A moka pot's serving vessel needs a cover that also shields its spout, opens at least 95° and stays there, and stays shut while pouring. From the centre of the vessel's rim plane: the rim is ten-sided, 111 mm over corners with a 2 mm wall whose corners lean inward by 7.8° below it; the spout is 41 mm wide at 48.5 mm forward and crests at 73 mm; a hinge pin 2.5 × 20 mm lies 62 mm back and 1.5 mm down, through a lug 13 mm wide that rises 7.5 mm above the pin, with a handle's head level with its top behind it. A knob with a 10 mm foot is fixed on top by a 3.5 mm screw from below, with a 6.6 mm head; steam wets the underside, and 200,000 are needed a year.

The lid is an aluminium pressure die casting with 1.8 mm walls. A380 is listed, but its copper rules it out over coffee, so low-copper EN AC-44300 must be ordered.

A low ten-sided pyramid, 13.5 mm high, follows the rim and sheds drops. A gabled tongue covers the spout and ends 3.5 mm short of its crest. A 2 mm skirt inside the rim centres the lid with 0.45 mm of play and leaves spout and hinge free.

Two ears, 3.4 mm thick, straddle the lug with at least 0.3 mm on each side. Their holes are drilled in line to 3.1 mm, because a spring pin's ends open outside the lug towards their free size of 2.8 to 2.9 mm. Holes of 2.7 mm would clear the pin's nominal 2.5 mm, but be up to 0.2 mm too small for its ends, which could bind there. At 3.1 mm the ends have at least 0.2 mm of play; free turning is to be tested. The heel in front of the lug meets the handle's head at 105°. The lid is then about 20° past balance, so its weight holds it open without a spring. Closed, its centre of mass lies above the pin, so it stays shut to 90° of tilt. The top is 3 mm thick under the knob.

The part in CadQuery (millimetres):

```python
"""Lid."""

from math import cos, radians, tan
import cadquery as cq

SIDES = 10
CORNER = 1 / cos(radians(180 / SIDES))  # size over corners / size over facets
INSIDE_R = 3  # inside corners of the castings
EDGE_R = 1  # between facets, and on other cast edges
DRAFT = 1
RIM_R = 55.5
CHAMBER_LEAN = 7.8
WALL = 2
PIN_X, PIN_Z = 62, -1.5
LUG_TOP = 7.5
LUG_W = 13
LID_H, LID_EDGE_H, LID_TOP_R, LID_OPEN = 13.5, 2.2, 7, 105
LID_WALL, LID_BOSS_T, HEEL_T, LID_DRAFT, SCREW_HOLE = 1.8, 3, 3, 3, 3.8
SKIRT_H, SKIRT_T, SKIRT_PLAY, SKIRT_REACH, SKIRT_ROOT_R = 2, 1.4, 0.45, 42, 0.5  # centres the lid in the rim
TONGUE_TIP, TONGUE_END, TONGUE_PITCH = (-69.5, 1.7), (-30, 8.6), 7.5
TONGUE_TIP_W, TONGUE_W, TONGUE_ROOT_X, TONGUE_BEVEL = 14, 42, -48.5, 12
EAR_R, EAR_CORNER_R, EAR_ROOT_X, EAR_BLEND_R, EAR_HOLE = 5, 2, 34, 1.5, 3.1  # the hole clears the spring pin's ends, which open to 2.9
EAR_T, EAR_PLAY = 3.4, 0.3
HEEL_X = PIN_X - LUG_TOP * tan(radians(LID_OPEN / 2))  # meets the handle when the lid is open


def slope(angle):
    return tan(radians(angle))


HINGE = cq.Plane.named("XZ", (PIN_X, 0, PIN_Z))


def faceted(*levels, corner_r=EDGE_R):
    """A ten-sided body through levels of (height, radius over corners)."""
    sketches = [
        cq.Sketch().regularPolygon(r, SIDES, 90).vertices().fillet(corner_r).moved(cq.Location(cq.Vector(0, 0, z)))
        for z, r in levels
    ]
    return cq.Workplane("XY").placeSketch(*sketches).loft(ruled=True)


def tongue(inset=0):
    """The gabled cover of the spout."""
    (x0, z0), (x1, z1) = TONGUE_TIP, TONGUE_END
    tip, root = TONGUE_TIP_W / 2 - inset / 2, TONGUE_W / 2 - inset

    def gable(z):
        eave = z - inset - TONGUE_W * slope(TONGUE_PITCH)
        return [(0, z - inset), (-TONGUE_W, eave), (0, z - LID_H), (TONGUE_W, eave)]

    cover = (
        cq.Workplane("YZ", origin=(x0, 0, 0))
        .polyline(gable(z0)).close()
        .workplane(offset=x1 - x0)
        .polyline(gable(z1)).close()
        .loft()
    )
    outline = (
        cq.Workplane("XY")
        .polyline([(x0 + inset, -tip), (TONGUE_ROOT_X, -root), (x1, -root), (x1, root), (TONGUE_ROOT_X, root), (x0 + inset, tip)])
        .close()
        .extrude(LID_H, taper=TONGUE_BEVEL)
    )
    return cover.intersect(outline)


def ears():
    """The heel of the lid, with an ear on each side of the lug."""
    top, half = PIN_Z + LUG_TOP, LUG_W / 2 + EAR_PLAY + EAR_T
    back = PIN_X + EAR_R
    narrow = half - top * slope(LID_DRAFT)
    side = (
        cq.Workplane("XZ")
        .moveTo(PIN_X - EAR_R, 0)
        .threePointArc((PIN_X, -EAR_R), (back, 0))
        .lineTo(back - top * slope(LID_DRAFT), top)
        .lineTo(EAR_ROOT_X, top)
        .lineTo(EAR_ROOT_X, 0)
        .close()
        .extrude(half, both=True)
        .edges("|Y and >Z").edges(">X")
        .fillet(EAR_CORNER_R)
    )
    end = (
        cq.Workplane("YZ")
        .polyline([(-half, 0), (-narrow, -top), (narrow, -top), (half, 0), (narrow, top), (-narrow, top)])
        .close()
        .extrude(2 * PIN_X)
        .edges("|X and >Z")
        .fillet(EDGE_R)
    )
    return side.intersect(end)


def lug_gap():
    """The room between the ears."""
    top, half = PIN_Z + LUG_TOP, LUG_W / 2 + EAR_PLAY
    levels = []
    for z in (-top, 0, top):
        x = HEEL_X + (top - abs(z)) * slope(2 * LID_DRAFT)
        level = cq.Workplane("XY", origin=(x + 2 * EAR_R, 0, z)).rect(4 * EAR_R, 2 * (half + abs(z) * slope(2 * DRAFT)))
        levels.append(level.val())
    return cq.Workplane(obj=cq.Solid.makeLoft(levels, True))


def lid_hollow():
    """The underside of pyramid and tongue, with a flat for the knob's screw."""
    edge_r, r = RIM_R - LID_EDGE_H * slope(LID_DRAFT), RIM_R - (WALL + SKIRT_PLAY + SKIRT_T) * CORNER
    pitch = (LID_H - LID_EDGE_H) / (edge_r - LID_TOP_R)
    edge_h, top = LID_EDGE_H + (edge_r - r) * pitch - LID_WALL, LID_H - LID_BOSS_T
    hollow = (
        faceted((-SKIRT_H, r), (edge_h, r - (edge_h + SKIRT_H) * slope(2 * LID_DRAFT)), (top, r - (top - edge_h) / pitch), corner_r=INSIDE_R)
        .edges()
        .filter(lambda e: abs(e.Center().z - edge_h) < 0.1)
        .fillet(EDGE_R)
    )
    heel = (
        cq.Workplane(cq.Plane(origin=(HEEL_X - HEEL_T, 0, 0), xDir=(0, 1, 0), normal=(1, 0, 0.5)))
        .rect(4 * RIM_R, 4 * RIM_R)
        .extrude(RIM_R)
    )
    return hollow.cut(heel).union(tongue(LID_WALL))


def lid_outside():
    r = RIM_R - (WALL + SKIRT_PLAY) * CORNER
    lid = faceted((-SKIRT_H, r - SKIRT_H * slope(CHAMBER_LEAN)), (0, r), corner_r=INSIDE_R).union(
        faceted((0, RIM_R), (LID_EDGE_H, RIM_R - LID_EDGE_H * slope(LID_DRAFT)), (LID_H, LID_TOP_R))
    )
    seat = lid.faces("|Z").faces("<Z[1]").val()
    lid = lid.newObject(seat.innerWires()[0].Edges()).fillet(SKIRT_ROOT_R)

    # the skirt leaves spout and hinge free
    free = (
        cq.Workplane("XZ")
        .polyline([(SKIRT_REACH, 0), (SKIRT_REACH - SKIRT_H / slope(60), -SKIRT_H), (RIM_R, -SKIRT_H), (RIM_R, 0)])
        .close()
        .extrude(RIM_R, both=True)
        .mirror("YZ", union=True)
    )
    lid = lid.cut(free).union(ears())

    def beside_ear(edge):
        """Where the outer side of an ear meets the rim or the pyramid."""
        c = edge.Center()
        on_side = LUG_W / 2 + EAR_T < abs(c.y) < LUG_W / 2 + EAR_PLAY + EAR_T
        return on_side and EAR_ROOT_X < c.x < PIN_X - EAR_R and 0.5 < c.z < 4.5

    lid = lid.edges().filter(beside_ear).fillet(EAR_BLEND_R)
    return lid.union(tongue()).cut(lug_gap())


screw_hole = cq.Workplane("XY").circle(SCREW_HOLE / 2).extrude(LID_H)
pin_hole = cq.Workplane(HINGE).circle(EAR_HOLE / 2).extrude(RIM_R, both=True)

result = lid_outside().cut(lid_hollow()).cut(screw_hole).cut(pin_hole)
```
